- Closes the lower end of a moving column and joins it to its lifting motor and screw bearing.
- Datum: motor's mounting face, z = 0, on the screw's axis; x points toward the column.
- Below: frame-34 motor, four M5 on 69.6 mm square, pilot 73 x 2 mm.
- Through the middle: a 30 mm coupling from z 16 to 48; its set screw at z 21.5 is reached from -x.
- On top: a column 126 mm wide, x 5 to 57.5, with M6 threads at x 15 and 46, y ±45, and 5 mm pins at x 30.5, y ±52.
- Also on top: a bearing housing with a 40 mm spigot and M5 threads at x ±17, y ±25.
- Two M5 stopper bolts at x -32.5, y ±47 strike a fixed part with up to 600 N each.
- Thrust on the axis: 1,200 N at peak.
- Room: x -50 to 65, y ±70.
- 150 a year.

Motor and screw must share one axis, and that decides how the plate is made. It is milled from 6061-T6, with the motor's pilot recess and the 40 mm bore for the housing cut from the same side in one set-up.

It is 28 mm thick. The 5 mm access hole to the coupling's screw then lies wholly inside the plate, with 4 mm above it, and the stopper bolts get 20 mm of thread.

The column's and the housing's screws come from below with sunk heads. The motor covers the housing's and overlaps two of the column's, so it goes on after them. The housing's heads end 3 mm above the motor's face, clear of its 2 mm pilot. One column pin has a hole and the other a slot, so their spacing can't jam. The two corners away from the column are bevelled.

The model, in build123d:

```python
"""Foot plate."""

from typing import NamedTuple
from build123d import *

RIGHT = (1, 0, 0)
BACK = (0, 1, 0)
UP = (0, 0, 1)
DOWN = (0, 0, -1)
SIDES = (-1, 1)
STANDING = (Align.CENTER, Align.CENTER, Align.MIN)
PITCH = {3: 0.5, 4: 0.7, 5: 0.8, 6: 1.0, 8: 1.25}
CLEAR = {3: 3.4, 4: 4.5, 5: 5.5, 6: 6.6, 8: 9.0}
SINK = {3: 6.0, 4: 8.0, 5: 9.5, 6: 11.0, 8: 13.5}
LEAD_IN = 0.4
DOWEL_SLIP = 5.02
DOWEL_SLOT, DOWEL_SLOT_DEPTH = 6, 6  # of each pair of dowels one lies in a hole and one in a slot


class Holes(NamedTuple):
    """Like holes: their mouths, the way into the metal, and how they are finished."""

    at: list
    way: tuple
    d: float
    depth: float
    kind: str = "drilled"
    through: bool = True
    sink: tuple = (0, 0)
    lead_in: float = 0


def tapped(at, way, size, depth, through=False):
    return Holes(at, way, size, depth, "tapped", through)


def cleared(at, way, size, depth, sunk=0):
    return Holes(at, way, CLEAR[size], depth, sink=(SINK[size], sunk))


def seat(at, way, d, depth, through=True):
    return Holes(at, way, d, depth, "reamed" if d < 20 else "bored", through, lead_in=LEAD_IN)


def row(count, pitch, middle=0):
    return [middle + pitch * (k - (count - 1) / 2) for k in range(count)]


def square(pitch, z=0):
    return [(x, y, z) for x in row(2, pitch) for y in row(2, pitch)]


class Motor(NamedTuple):
    """A hybrid stepper with its drive; the lengths run back from the flange."""

    side: float
    holes: float
    pilot: float
    shaft: float
    shaft_length: float
    flat: float
    bell: float
    stack: float
    housing: float
    length: float
    rotor: float
    slots: float
    bearing: tuple


BIG_MOTOR = Motor(86, 69.6, 73, 14, 30, 6, 14, 44, 74.5, 85.5, 46, 70, (15, 32, 9))  # NEMA 34
FOOT_T = 28
LOWER_BUMPER_X = -32.5
BUMPER_Y = 47
COLUMN_X = (5, 57.5)
COLUMN_W = 126
COUPLING_Z = 16
COUPLING_SCREW = 5.5
SPIGOT_D = 40
FOOT_LEFT, FOOT_BEVEL, FOOT_R = -43.5, (10, 14), 4
FOOT_SCREWS = [(x, s * 45) for x in (15, 46) for s in SIDES]
FOOT_DOWELS = [(30.5, s * 52) for s in SIDES]
HOUSING_SCREWS = [(x, y) for x in row(2, 34) for y in row(2, 50)]
FOOT_PILOT = seat([(0, 0, 0)], UP, BIG_MOTOR.pilot + 0.05, 2.5, False)
FOOT_BORE = seat([(0, 0, FOOT_PILOT.depth)], UP, SPIGOT_D, FOOT_T - FOOT_PILOT.depth)
FOOT_MOTOR_TAPS = tapped(square(BIG_MOTOR.holes), UP, 5, 12)
FOOT_COLUMN_HOLES = cleared([(*p, 0) for p in FOOT_SCREWS], UP, 6, FOOT_T, 7)
FOOT_HOUSING_HOLES = cleared([(*p, 0) for p in HOUSING_SCREWS], UP, 5, FOOT_T, 8)
FOOT_DOWEL_HOLE = seat([(*FOOT_DOWELS[0], FOOT_T)], DOWN, DOWEL_SLIP, 7, False)
FOOT_BUMPER_TAPS = tapped([(LOWER_BUMPER_X, s * BUMPER_Y, FOOT_T) for s in SIDES], DOWN, 5, 20)
FOOT_ACCESS = Holes([(FOOT_LEFT, 0, COUPLING_Z + COUPLING_SCREW)], RIGHT, 5, -FOOT_LEFT - SPIGOT_D / 2 + 1)


def barrel(d, z0, z1, mode=Mode.ADD):
    with Locations((0, 0, min(z0, z1))):
        Cylinder(d / 2, abs(z1 - z0), align=STANDING, mode=mode)


def drill(*patterns):
    for holes in patterns:
        with Locations(*[Plane(p, z_dir=holes.way) for p in holes.at]):
            barrel(holes.d, 0, holes.depth, Mode.SUBTRACT)
            if holes.kind == "tapped" and not holes.through:
                barrel(holes.d - PITCH[holes.d], 0, holes.depth + 2 * PITCH[holes.d], Mode.SUBTRACT)
            if holes.kind == "reamed" and not holes.through:
                barrel(holes.d - 0.2, 0, holes.depth + 0.5, Mode.SUBTRACT)
            if holes.sink[1]:
                barrel(holes.sink[0], 0, holes.sink[1], Mode.SUBTRACT)
            if holes.lead_in:
                Cone(holes.d / 2 + holes.lead_in, holes.d / 2, holes.lead_in, align=STANDING, mode=Mode.SUBTRACT)
            if holes.lead_in and holes.through:
                with Locations((0, 0, holes.depth - holes.lead_in)):
                    Cone(holes.d / 2, holes.d / 2 + holes.lead_in, holes.lead_in, align=STANDING, mode=Mode.SUBTRACT)


def dowel_slot(at, way):
    """It is long along y."""
    with BuildSketch(Plane(at, x_dir=BACK, z_dir=way)) as slot:
        SlotOverall(DOWEL_SLOT, DOWEL_SLIP)
    extrude(slot.sketch, amount=DOWEL_SLOT_DEPTH, dir=way, mode=Mode.SUBTRACT)


half = COLUMN_W / 2
side = [(COLUMN_X[1], half), (FOOT_LEFT + FOOT_BEVEL[0], half), (FOOT_LEFT, half - FOOT_BEVEL[1])]
with BuildPart() as foot:
    with BuildSketch() as plan:
        Polygon(*side, *[(x, -y) for x, y in reversed(side)], align=None)
        fillet(plan.vertices().group_by(Axis.X)[-1], FOOT_R)
    extrude(amount=FOOT_T)
    drill(FOOT_PILOT, FOOT_BORE, FOOT_MOTOR_TAPS, FOOT_COLUMN_HOLES, FOOT_HOUSING_HOLES, FOOT_DOWEL_HOLE, FOOT_BUMPER_TAPS, FOOT_ACCESS)
    dowel_slot((*FOOT_DOWELS[1], FOOT_T), DOWN)

result = foot.part
```
